Where a positioner's cables reach its moving carriage, a bracket must hold an M40 conduit fitting and an insulated M24 welding socket, both upright and open to above and below. It mounts on the side of a carriage bar 32 mm deep with two M6 threads on the bar's middle line, 19 and 45 mm below the level where the fittings seat. From those threads the conduit's axis lies 36 mm out and 38 mm back, and the socket's 85 mm out and 38 mm back; the nuts below are 50 and 30 mm across flats. A hand may pull 150 N on the welding plug, and ten are built a year.

Two fittings stand on a level shelf and the threads are in an upright face, so an angle is enough. I laser-cut it from 3 mm S235 and make one bend.

The shelf is 107 mm long and 85 mm wide, with holes of 40.5 and 24.5 mm. Corner to corner the two nuts need 28.9 + 17.3 = 46 mm, and the centres are 49 mm apart, so both can be turned. The conduit nut also just clears the bend.

The upright leg is 58 mm high. Its two 6.6 mm holes lie 15 mm from the front edge, because the bar is only 32 mm deep and the rest of the leg runs on behind it.

The weakest section runs through the conduit hole, where 44.5 mm of width remains. A pull of 150 N at 49 mm gives 7.4 N m there, or 110 MPa.

CAD program (build123d, mm):

```python
"""Conduit bracket. x counts from the carriage bar's side and is negative outward, z from the top of the shelf; y runs backwards, and the two M6 threads lie at y = 7."""

from build123d import *

SKIM = 1  # milled off a plate's seat after welding
SHEET_T, SHEET_R = 1.5, 1.5  # thickness and inside radius that strip() takes if given none; this bracket gives CONDUIT_T for both
CLEAR = {3: 3.4, 4: 4.5, 5: 5.5, 6: 6.6, 8: 9, 10: 11, 12: 13.5, 16: 17.5}
RAIL_SEAT_Y = 76
GUIDE_H = 40
CARRIAGE_W = 326
SADDLE_BACK, SADDLE_PLATE_T = RAIL_SEAT_Y - GUIDE_H, 15 - 2 * SKIM
SADDLE_FRONT = SADDLE_BACK - SADDLE_PLATE_T
SPACER_T = 32
CONDUIT_D, CONDUIT_AT, CONDUIT_SCREW_Z, CONDUIT_T = 40, (-199, 45, 1345), (1300, 1326), 3
RETURN_SOCKET_D, RETURN_SOCKET_X = 24, -248  # takes the welder's work lead, beside the conduit
PX, NX, PY, NY, PZ, NZ = (1, 0, 0), (-1, 0, 0), (0, 1, 0), (0, -1, 0), (0, 0, 1), (0, 0, -1)
HIGH = (Align.CENTER, Align.CENTER, Align.MAX)


def at(x, y, z, up=PZ, right=None):
    """A place whose z points along up; on upright faces its y points to the sky."""
    return Plane((x, y, z), right or {PZ: PX, NZ: PX, NY: PX, PY: NX, PX: PY, NX: NY}[up], up).location


def holes(places, d, depth):
    with Locations(*places):
        Cylinder(d / 2, depth, align=HIGH, mode=Mode.SUBTRACT)


def strip(plane, middle, t=SHEET_T, r=SHEET_R):
    """Section of bent sheet, along the corners of its middle line."""
    points = [Vector(p) for p in middle]
    ways = [(b - a).normalized() for a, b in zip(points, points[1:])]
    normals = [Vector(-w.Y, w.X) for w in ways]
    offsets = [(a + b) * (t / 2 / (1 + a.dot(b))) for a, b in zip(normals[:1] + normals, normals + normals[-1:])]
    with BuildSketch(plane) as section:
        Polygon(*[p - o for p, o in zip(points, offsets)], *[p + o for p, o in zip(points, offsets)][::-1], align=None)
        for point, offset, a, b in zip(points[1:-1], offsets[1:-1], ways, ways[1:]):
            inward = offset if a.cross(b).Z > 0 else -offset
            fillet(section.vertices().sort_by_distance(point + inward)[0], r)
            fillet(section.vertices().sort_by_distance(point - inward)[0], r + t)
    return section.sketch


x, y, z = CONDUIT_AT
screw_y = SADDLE_FRONT - SPACER_T / 2
with BuildPart() as bracket:
    extrude(strip(Plane.XZ.offset(15 - screw_y), [(-CONDUIT_T / 2, -58), (-CONDUIT_T / 2, -CONDUIT_T / 2), (RETURN_SOCKET_X + CARRIAGE_W / 2 - 22, -CONDUIT_T / 2)], CONDUIT_T, CONDUIT_T), amount=y + 47 - screw_y, dir=PY)
    holes([(x + CARRIAGE_W / 2, y, 0)], CONDUIT_D + 0.5, CONDUIT_T)
    holes([(RETURN_SOCKET_X + CARRIAGE_W / 2, y, 0)], RETURN_SOCKET_D + 0.5, CONDUIT_T)
    holes([at(-CONDUIT_T, screw_y, level - z, NX) for level in CONDUIT_SCREW_Z], CLEAR[6], CONDUIT_T)

result = bracket.part
```
